- Carries a turning camera head of about 14 kg above a robot's cover.
- Datum: the top of the cover's adapter plate, z up.
- Plate: four M6 bolts on a 122 mm circle, at 45° to the robot's axis, with nuts on top.
- A fixed shaft's flange, 66 across, sits at z = 37 on four M5 screws from below (54 mm circle), centred by a 20 mm spigot, 4 long.
- The head's underside turns at z = 70. Its bearing sleeve, up to 76 across, hangs down to z = 47.
- A slip ring, 44 across, hangs at z = 29 on three M4 screws (35 mm circle) and reaches down to 9.
- An M16×1.5 cable socket faces sideways at z = 21, 15 mm deep.
- Load: 110 N sideways at z = 182 in a hard stop, and 12 N m of twist.
- Rain can enter under the head.
- 150 a year.

Shaft above, slip ring below, bolts outside: this is a round housing with a floor halfway up. Turning it from a 140 mm billet would waste most of the metal, so it is sand-cast in A356. Outer faces have 2° of draft and 2 mm blends. The seats and both inner rooms are turned.

The neck is 106 mm across at its foot, with an 80 mm bore that clears the sleeve by 2 mm all round. The top ends at z = 67, 3 mm under the head. The 8 mm web between z = 29 and 37 carries the shaft and the slip ring.

The side load gives 20 N m at the plate, about 116 N a bolt. Eight ribs stiffen the 9 mm flange and leave each nut free between two of them. The socket gets a boss with a milled face.

Rain that enters collects on the web. A 5 mm drain leaves through the wall, with its lower edge 0.5 below the web's top.

The part in build123d (millimetres):

```python
"""Pedestal. Here z = 0 is the head's underside, 70 above the top of the adapter plate, and z runs up."""

import math
from functools import cache
from build123d import *

CLEAR = {3: 3.4, 4: 4.5, 5: 5.5, 6: 6.6, 8: 9}
LEAD_IN, MILL_R = 0.5, 8  # chamfer on seats; inside corner that the largest end mill leaves
PEDESTAL_H, PEDESTAL_GAP, PEDESTAL_D, PEDESTAL_FLANGE, PEDESTAL_FOOT, PEDESTAL_PCD = 70, 3, 106, 140, 9, 122
PEDESTAL_BORE, WEB_TOP, WEB_T = 80, -33, 8
RIB_T, RIB_H, SOCKET_X, SOCKET_Z, BOSS_W = 5, 25, 61, -49, 26
DRAIN_D, BOSS_STOCK = 5, 2.5  # drain of the room under the head; stock on the socket's boss
DRAFT, CAST_R = 2, 2  # degrees on cast faces, and their blends
SHAFT_PCD = 54
SHAFT_PILOT = 20
SLIP_PCD = 35
UP = (Align.CENTER, Align.CENTER, Align.MIN)


def frame(origin, normal, x_dir):
    return Location(Plane(origin=origin, x_dir=x_dir, z_dir=normal))


def spots(place, points, z=0):
    return [place * Pos(x, y, z) for x, y in points]


def circle_of(diameter, count, start=0):
    turns = [math.radians(start + 360 * k / count) for k in range(count)]
    return [(diameter / 2 * math.cos(a), diameter / 2 * math.sin(a)) for a in turns]


def outline(points, radius=0):
    """A polygon; a third number at a corner is its radius."""
    with BuildSketch() as shape:
        Polygon(*[p[:2] for p in points], align=None)
        for p in points:
            if r := p[2] if len(p) > 2 else radius:
                fillet(shape.vertices().sort_by_distance(p[:2])[0], r)
    return shape.sketch


def prism(sketch, start, end, plane=Plane.XY, mode=Mode.ADD):
    extrude(plane.offset(start) * sketch, amount=end - start, dir=plane.z_dir, mode=mode)


def turned(profile):
    """Revolves (radius, z) corners about z."""
    revolve(Plane.XZ * outline(profile), axis=Axis.Z)


def broken(profile):
    """A profile in which a third number at a corner has become a chamfer of that size."""
    points = []
    for before, p, after in zip(profile[-1:] + profile[:-1], profile, profile[1:] + profile[:1]):
        steps = [(Vector(q[:2]) - Vector(p[:2])).normalized() * p[2] for q in (before, after)] if len(p) > 2 else [Vector()]
        points += [(p[0] + s.X, p[1] + s.Y) for s in steps]
    return points


def disc(d, start, end, at=(Location(),), mode=Mode.ADD):
    with Locations(*[place * Pos(0, 0, start) for place in at]):
        Cylinder(d / 2, end - start, align=UP, mode=mode)


def bore(places, d, depth):
    """Holes that run into the metal against each place's z."""
    disc(d, -depth, 0, places, Mode.SUBTRACT)


def rounded_rectangle(length, width, radius, at=(0, 0)):
    return outline([(at[0] + i * length / 2, at[1] + j * width / 2) for i, j in ((-1, -1), (1, -1), (1, 1), (-1, 1))], radius)


PEDESTAL_SOCKET = frame((SOCKET_X, 0, SOCKET_Z), (1, 0, 0), (0, 1, 0))
PEDESTAL_DRAIN = frame((0, PEDESTAL_D / 2, WEB_TOP + DRAIN_D / 2 - 0.5), (0, 1, 0), (1, 0, 0))
WEB_LOW = WEB_TOP - WEB_T


def boss_face():
    """What is milled off the socket's boss, from just over the flange."""
    low, side = PEDESTAL_FOOT - PEDESTAL_H - SOCKET_Z + 0.8, 2 * BOSS_W - 4
    return rounded_rectangle(side, BOSS_W + 4, MILL_R + 0.5, (0, low + BOSS_W / 2 + 2))


def pedestal_skin(stock=0):
    """The outside as cast, with that stock on the top and the underside."""
    foot, lean = PEDESTAL_FOOT - PEDESTAL_H, math.tan(math.radians(DRAFT))
    neck, rim, top = PEDESTAL_D / 2, PEDESTAL_FLANGE / 2, stock - PEDESTAL_GAP
    with BuildPart() as skin:
        turned([(0, -PEDESTAL_H - stock), *[(rim - stock * lean, -PEDESTAL_H - stock)] * bool(stock), (rim, -PEDESTAL_H), (rim - PEDESTAL_FOOT * lean, foot, CAST_R), (neck, foot), (neck - (top - foot) * lean, top), (0, top)])
        for k in range(8):
            sections = [Plane(Rot(0, 0, 22.5 + 45 * k) * Pos((neck - 3 + tip) / 2, 0, z)) * Face.make_rect(tip - neck + 3, RIB_T - 2 * (z - foot) * lean)
                        for tip, z in ((rim - 5, foot), (neck - 1.5, foot + RIB_H))]
            loft(sections)
        loft([Plane(Pos(neck, 0, z)) * Face.make_rect(2 * (SOCKET_X + BOSS_STOCK - neck - (z - foot) * lean), BOSS_W - 2 * (z - foot) * lean) for z in (foot, SOCKET_Z + BOSS_W / 2)])
        roots = [skin.faces().filter_by(GeomType.CONE).sort_by(SortBy.AREA)[-1], *skin.faces().filter_by(Plane.XY).filter_by_position(Axis.Z, foot - 1, foot + 1)]
        fillet([e for e in skin.edges() if e.center().Z < foot + RIB_H + 1 and math.hypot(e.center().X, e.center().Y) < rim - 4 and any(e in face.edges() for face in roots)], CAST_R)
    return skin.part


def pedestal_profile():
    """The turned faces, as a ring."""
    room, hole, rim = PEDESTAL_BORE / 2, SHAFT_PILOT / 2, PEDESTAL_FLANGE / 2
    return broken([(room, -PEDESTAL_H, 1), (rim, -PEDESTAL_H), (rim, -PEDESTAL_GAP), (room, -PEDESTAL_GAP, 1), (room, WEB_TOP), (hole, WEB_TOP, LEAD_IN), (hole, WEB_LOW), (room, WEB_LOW)])


@cache
def make_pedestal():
    with BuildPart() as pedestal:
        add(pedestal_skin())
        revolve(Plane.XZ * outline([(r + (r == PEDESTAL_FLANGE / 2), z) for r, z in pedestal_profile()]), axis=Axis.Z, mode=Mode.INTERSECT)
        bore(spots(Location(), circle_of(PEDESTAL_PCD, 4, 45), PEDESTAL_FOOT - PEDESTAL_H), CLEAR[6], PEDESTAL_FOOT)
        bore(spots(Location(), circle_of(SHAFT_PCD, 4, 45), WEB_TOP), CLEAR[5], WEB_T)
        bore(spots(Location(), circle_of(SLIP_PCD, 3), WEB_TOP), 4, WEB_T)
        prism(boss_face(), 0, 2 * BOSS_STOCK, Plane(PEDESTAL_SOCKET), Mode.SUBTRACT)
        bore([PEDESTAL_DRAIN], DRAIN_D, (PEDESTAL_D - PEDESTAL_BORE) / 2 + 2)
        bore([PEDESTAL_SOCKET], 16, SOCKET_X - PEDESTAL_BORE / 2 + 2)  # M16 x 1.5 for an M12 panel socket
    return pedestal.part


result = make_pedestal()
```
